This cover closes the right side of a benchtop laser imager against light and spills. 250 a year. (x, y, z) are mm from centreline, front and bench.
- Outer face at x 375.
- Floor, top z 16.5: 4.5 mm holes at (360, 130/380/630).
- Rear wall, inner face y 673.5: 4.5 mm holes at x 360, z 105/160/335.
- The cast fascia ends at y 88. Its 8 mm peg, 6 long, points back at (360, 88, 330), with 1.5 mm scatter in height. Its lip against light runs back to y 94 at x 346.25…348.75, z 247…353.5.
- The top cover starts at z 365. Its lip against light hangs down to z 360 at x 369…371.5, y 100…663.
- Two stage plates reach close: one to x 370 at z 237…247, one to x 366 at z 355…365, which crosses the fascia joint.
- USB plug: 14 x 14 opening at y 655, z 83.5.
- M4 earth stud at (360, 520), on the floor side.
- Hands push it with 50 N; it is wiped with 70% ethanol.

Three edges have something to fasten to, so the panel is a shallow pan: 2 mm aluminium, laser-cut, with 25 mm flanges at the front, rear and bottom, then powder coated.

Six pressed-in M4 nuts sit in the bottom and rear flanges, so all screws are driven from under and behind and none shows on the side. The front has no screws. It hooks over the fascia's peg and the panel swings in. The peg's slot is 8.5 mm wide and 11.5 mm tall, which gives 1.75 mm up and down for the casting's scatter.

Over its top 12.5 mm the front flange is cut back by 18 mm, because the upper stage plate crosses there. The bottom flange stops 6 mm short of both end faces, so the bends do not run into each other.

The top edge is free, 0.5 mm below the top cover. The cover's lip, 1.5 mm behind the sheet, stops a push on the edge and screens this gap from light, but only from y 100 to 663. Beside the flanges, 9 mm at the front and 8.5 mm at the rear still let light in. Each of these two corners must get a pad of soft black silicone foam, 3 mm thick, glued to the inside of the sheet from the flange to the lip and standing 2 mm above the edge, so that the cover squeezes it shut. A hard push on the middle ends on the lower stage plate, 3 mm behind the sheet.

CAD program (build123d, mm):

```python
"""Right panel. side is 1 for the right panel and -1 for the left."""

from dataclasses import dataclass
from build123d import *

UP = (0, 0, 1)
DOWN = (0, 0, -1)
FRONT = (0, -1, 0)
BACK = (0, 1, 0)
BELOW = (Align.CENTER, Align.CENTER, Align.MAX)
CUT = Mode.SUBTRACT
PITCH = {2: 0.4, 3: 0.5, 4: 0.7, 5: 0.8, 8: 1.25, 12: 1}  # metric coarse threads, and the fine M12 x 1


def grid(xs, ys, z=0):
    return [(x, y, z) for x in xs for y in ys]


def upright(xs, y, zs):
    return [(x, y, z) for x in xs for z in zs]


def facing(points, way=UP, lift=0):
    return [Plane(p, z_dir=way).offset(lift).location for p in points]


def slab(xs, ys, zs, mode=Mode.ADD):
    """A box between the given faces."""
    with Locations((min(xs), min(ys), min(zs))):
        Box(*[max(span) - min(span) for span in (xs, ys, zs)], align=Align.MIN, mode=mode)


@dataclass
class Holes:
    """Like holes: their mouths, diameter and depth, and the way that their face looks."""

    mouths: list
    d: float
    depth: float
    up: tuple = UP
    kind: str = "drill"  # drill, ream, tap, blind ream or blind tap
    sink: float = 0  # countersink's diameter
    bore: tuple = ()  # counterbore's diameter and depth

    def places(self, lift=0):
        """Where screws seat, over a piece of the given thickness."""
        return facing(self.mouths, self.up, lift - (self.bore[1] if self.bore else 0))

    def backs(self):
        """Where screws seat that come from the far side."""
        return facing(self.mouths, -Vector(self.up), self.depth)

    def cut(self):
        with Locations(*facing(self.mouths, self.up)):
            Cylinder(self.d / 2, self.depth, align=BELOW, mode=CUT)
            if self.kind == "blind tap":
                Cylinder((self.d - PITCH[self.d]) / 2, self.depth + 2 * PITCH[self.d], align=BELOW, mode=CUT)
            if self.sink:
                Cone(self.d / 2, self.sink / 2, (self.sink - self.d) / 2, align=BELOW, mode=CUT)
            if self.bore:
                Cylinder(self.bore[0] / 2, self.bore[1], align=BELOW, mode=CUT)


HALF, DEPTH = 375, 675
BOTTOM = 15
SEAM = 365
GAP = 0.5
EDGE = 3
FASCIA_DEPTH = 88
CAST_PLAY = 1.5
USB_Y, USB_Z, USB_HOLE = 655, 83.5, (14, 14)
TRAY_T = 1.5
FLOOR, REAR = BOTTOM + TRAY_T, DEPTH - TRAY_T
PANEL_T, FLANGE, PANEL_SCREW_X, CLINCH_D = 2, 25, 360, 5.4
PANEL_FLOOR_Y = (130, 380, 630)
PANEL_REAR_Z = (105, 160, 335)
PEG_Z = 330
PEG_D = 8
PANEL_Y = FASCIA_DEPTH + 1
BOND_Y = 520
PLATE_T = 10
BED_PLATE_X = (-104, 366)
PANEL_HOLES = {
    side: dict(
        floor=Holes(grid((side * PANEL_SCREW_X,), PANEL_FLOOR_Y, FLOOR + PANEL_T), CLINCH_D, PANEL_T),
        rear=Holes(upright((side * PANEL_SCREW_X,), REAR - PANEL_T, PANEL_REAR_Z), CLINCH_D, PANEL_T, FRONT),
        bond=Holes([(side * PANEL_SCREW_X, BOND_Y, FLOOR + PANEL_T)], 4, PANEL_T),
    )
    for side in (-1, 1)
}


def bent(plane, thickness, *points):
    """A sheet's section along its middle line."""
    with BuildSketch(plane) as section:
        with BuildLine():
            FilletPolyline(*points, radius=1.5 * thickness)
        trace(line_width=thickness)
    return section.sketch


side = 1

half, bend = PANEL_T / 2, 2 * PANEL_T
web, tip, front, rear = side * (HALF - half), side * (HALF - FLANGE), PANEL_Y + half, REAR - half
with BuildPart() as cover:
    extrude(bent(Plane.XY.offset(SEAM - GAP), PANEL_T, (tip, front), (web, front), (web, rear), (tip, rear)), SEAM - GAP - FLOOR - bend, DOWN)
    extrude(bent(Plane.XZ.offset(-PANEL_Y - bend - PANEL_T), PANEL_T, (tip, FLOOR + half), (web, FLOOR + half), (web, FLOOR + FLANGE)), REAR - PANEL_Y - 2 * (bend + PANEL_T), BACK)
    slab((tip, side * (BED_PLATE_X[1] + PANEL_T)), (PANEL_Y, PANEL_Y + PANEL_T), (SEAM - PLATE_T - EDGE, SEAM), CUT)  # clears the upper stage plate
    for holes in PANEL_HOLES[side].values():
        holes.cut()
    with BuildSketch(Plane((side * PANEL_SCREW_X, PANEL_Y, PEG_Z), UP, BACK)):
        SlotCenterToCenter(2 * CAST_PLAY, PEG_D + GAP)
    extrude(amount=PANEL_T, mode=CUT)
    if side == 1:
        with BuildSketch(Plane.YZ.offset(HALF)):
            with Locations((USB_Y, USB_Z)):
                RectangleRounded(*USB_HOLE, 1)
        extrude(amount=-PANEL_T, mode=CUT)

result = cover.part
```
